- Carries the piano-key mechanism of a table radio. 50,000 a year, indoors.
- Datum: table level below the middle of the set's front; x right, y back, z up, in mm.
- Below: steel deck at z 12.5 from y 31 back; M3 screws rise at x ±46, y 60. Cabinet sills at x ±28 support the part ahead of the deck.
- Five levers, 1.5 thick, at x 0, ±18.5, ±37, on a 4 mm rod at y 70, z 45. At y 25 they span z 29 to 39. They swing down 8° and need stops both ways.
- Lever springs, bore 4.8, stand at y 44.
- Two bars, 1.5 × 12, at y 29.5 and 36.5, z 25, slide up to 1.2 along x. Their right-hand tangs are 3.6 high; their springs seat at x 54.
- Mains switch: M2 screws at x −68.1, z 22.75 and 32.25, adjustable ±0.7 along x.
- A panel leaning back 8°, rear face through y 39.8, z 57.9, needs propping.
- Worst load: 152 N down from one lever at y 25.

Everything here needs holes and edges in fixed relation, so one 1 mm sheet of DC01 steel is stamped, bent into a tray and zinc plated.

The front wall at y 25 has five closed slots, 1.8 mm wide. Their tops, at z 39, stop the levers at rest. Their floors, at z 22.5, stop them after 8°. The worst push bears on 1.5 × 1 mm, nominally about 101 MPa; the tilted lever touches one edge first. The rear wall's slots are open at the top, so a lever goes in from behind, nose first.

The side cheeks carry the rod in 4.16 mm holes. The left cheek has openings for the bars' full height, so they slide in from that side. The right one passes only the tangs and so seats the springs. The cheeks' front edges are cut to the 8° lean and prop the panel.

Drawn collars, 4 mm across, centre the lever springs. A wing on the front wall holds the switch in two slots that allow ±0.7 mm. Clinch nuts take the deck screws.

The part in FreeCAD (millimetres):

```python
"""Key frame."""

import math
import FreeCAD as App
import Part
from FreeCAD import Vector

CHASSIS_Z = 11
LEAN = 8
DIAL_Y = 21
KNOB_Z = 60.5
DIAL = App.Placement(Vector(0, DIAL_Y, KNOB_Z), App.Rotation(Vector(1, 0, 0), 90 - LEAN))
PLATE = DIAL * App.Placement(Vector(0, 0, -17), App.Rotation())
PLATE_T = 2
KEY_PITCH = 18.5
KEY_X = [KEY_PITCH * k for k in range(-2, 3)]
SHEET, DECK_T = 1, 1.5
DECK_Z = CHASSIS_Z + DECK_T
PIVOT_Y = 70
PIVOT_Z = 45
KEY_SWING = 8
ROD_D = 4
LEVER_T = 1.5
LEVER_LOW = 29
LEVER_TOP = 39
COMB_Y, COMB_TOP, GUIDE_Y, CHEEK_X, SPRING_Y = 25, 42, 78, 55, 44
FRAME_SCREWS = [(-46, 60), (46, 60)]
PLAY = 0.3
LATCH_Y = 29.5
LATCH_Z = 25
LATCH_H = 12
SWITCH_BAR_Y = 36.5
SWITCH_BAR_END = -60
MAINS_SWITCH_AT = (SWITCH_BAR_END - 8.1, LATCH_Z + 2.5)
SWITCH_HOLES = 9.5
SWITCH_SETTING = 1.4
M3_CLINCH = 4.2


def front(y):
    """The upright plane at depth y, facing the listener."""
    return lambda x, z: Vector(x, y, z)


def side(x):
    """The upright plane at x, running from front to back."""
    return lambda y, z: Vector(x, y, z)


def line(plane, start, end):
    """A straight edge in a plane."""
    return Part.LineSegment(plane(*start), plane(*end)).toShape()


def arc(plane, centre, r, start, end):
    """An arc in a plane, between two angles in degrees."""
    angles = [math.radians(a) for a in (start, (start + end) / 2, end)]
    points = [plane(centre[0] + r * math.cos(a), centre[1] + r * math.sin(a)) for a in angles]
    return Part.Arc(*points).toShape()


def folded(plane, t, left, left_top, right, right_top):
    """The section of a deck of sheet t with both sides bent up at radius t."""
    bend_z = DECK_Z + 2 * t
    left_bend = (left + 2 * t, bend_z)
    right_bend = (right - 2 * t, bend_z)
    return Part.Face(Part.Wire([
        line(plane, (left, left_top), (left, bend_z)),
        arc(plane, left_bend, 2 * t, 180, 270),
        line(plane, (left + 2 * t, DECK_Z), (right - 2 * t, DECK_Z)),
        arc(plane, right_bend, 2 * t, 270, 360),
        line(plane, (right, bend_z), (right, right_top)),
        line(plane, (right, right_top), (right - t, right_top)),
        line(plane, (right - t, right_top), (right - t, bend_z)),
        arc(plane, right_bend, t, 360, 270),
        line(plane, (right - 2 * t, DECK_Z + t), (left + 2 * t, DECK_Z + t)),
        arc(plane, left_bend, t, 270, 180),
        line(plane, (left + t, bend_z), (left + t, left_top)),
        line(plane, (left + t, left_top), (left, left_top)),
    ]))


def slot(plane, x, z, length, d):
    """A level slot with round ends, centred on x, z."""
    half, r = (length - d) / 2, d / 2
    return Part.Face(Part.Wire([
        line(plane, (x - half, z - r), (x + half, z - r)),
        arc(plane, (x + half, z), r, -90, 90),
        line(plane, (x + half, z + r), (x - half, z + r)),
        arc(plane, (x - half, z), r, 90, 270),
    ]))


def box(x, y, z, centre):
    """A box about its centre."""
    return Part.makeBox(x, y, z, centre - Vector(x, y, z) / 2)


swing = math.radians(KEY_SWING)
stop = PIVOT_Z + (LEVER_LOW - PIVOT_Z - (PIVOT_Y - COMB_Y) * math.sin(swing)) / math.cos(swing)
switch_holes = [(MAINS_SWITCH_AT[0], MAINS_SWITCH_AT[1] + s * SWITCH_HOLES / 2) for s in (-1, 1)]
low, high = (PLATE.multVec(Vector(0, v, -PLATE_T)) for v in (-22, 0))

frame = folded(side(3.5 - CHEEK_X), SHEET, COMB_Y, COMB_TOP, GUIDE_Y, 30).extrude(
    Vector(2 * (CHEEK_X - 3.5), 0, 0)
)
frame = frame.fuse(
    folded(front(COMB_Y + 2 * SHEET), SHEET, -CHEEK_X, PIVOT_Z + 6, CHEEK_X, PIVOT_Z + 6)
    .extrude(Vector(0, GUIDE_Y - COMB_Y - 4 * SHEET, 0))
)

# cheeks: they prop the leaning panel, and are pierced for the rod and the bars' tangs
cheek = side(-CHEEK_X)
lean = Part.Face(Part.makePolygon([
    cheek(COMB_Y + 2 * SHEET, low.z),
    cheek(low.y, low.z),
    cheek(high.y, high.z),
    cheek(COMB_Y + 2 * SHEET, high.z),
    cheek(COMB_Y + 2 * SHEET, low.z),
])).extrude(Vector(2 * CHEEK_X, 0, 0))
rod = Part.makeCylinder(ROD_D / 2 + 0.08, 2 * CHEEK_X, cheek(PIVOT_Y, PIVOT_Z), Vector(1, 0, 0))
frame = frame.cut(lean).cut(rod)
for y in (LATCH_Y, SWITCH_BAR_Y):
    frame = frame.cut(box(2 * CHEEK_X, LEVER_T + PLAY, 3.6 + PLAY, Vector(0, y, LATCH_Z)))
    frame = frame.cut(box(3, LEVER_T + PLAY, LATCH_H + PLAY, Vector(-CHEEK_X, y, LATCH_Z)))

# wing for the mains switch, whose travel is set in the slots
wing = Part.makeBox(22, SHEET, COMB_TOP - 17.5, Vector(-72, COMB_Y, 17.5))
for x, z in switch_holes:
    wing = wing.cut(
        slot(front(COMB_Y), x, z, SWITCH_SETTING + 2.2, 2.2).extrude(Vector(0, SHEET, 0))
    )
frame = frame.fuse(wing)

# slots that guide and stop the levers
for y, bottom, top in ((COMB_Y, stop, LEVER_TOP), (GUIDE_Y, 19, 31)):
    for x in KEY_X:
        frame = frame.cut(box(LEVER_T + PLAY, 3, top - bottom, Vector(x, y, (bottom + top) / 2)))

for x, y in FRAME_SCREWS:
    frame = frame.cut(Part.makeCylinder(M3_CLINCH / 2, SHEET, Vector(x, y, DECK_Z)))

# drawn collars seat the springs
springs = [Vector(x, SPRING_Y, DECK_Z) for x in KEY_X]
frame = frame.multiFuse([Part.makeCylinder((3 + SHEET) / 2, SHEET + 1.1, p) for p in springs])
for p in springs:
    frame = frame.cut(Part.makeCylinder(1.5, SHEET + 1.1, p))

result = frame.removeSplitter()
Part.show(result)
```
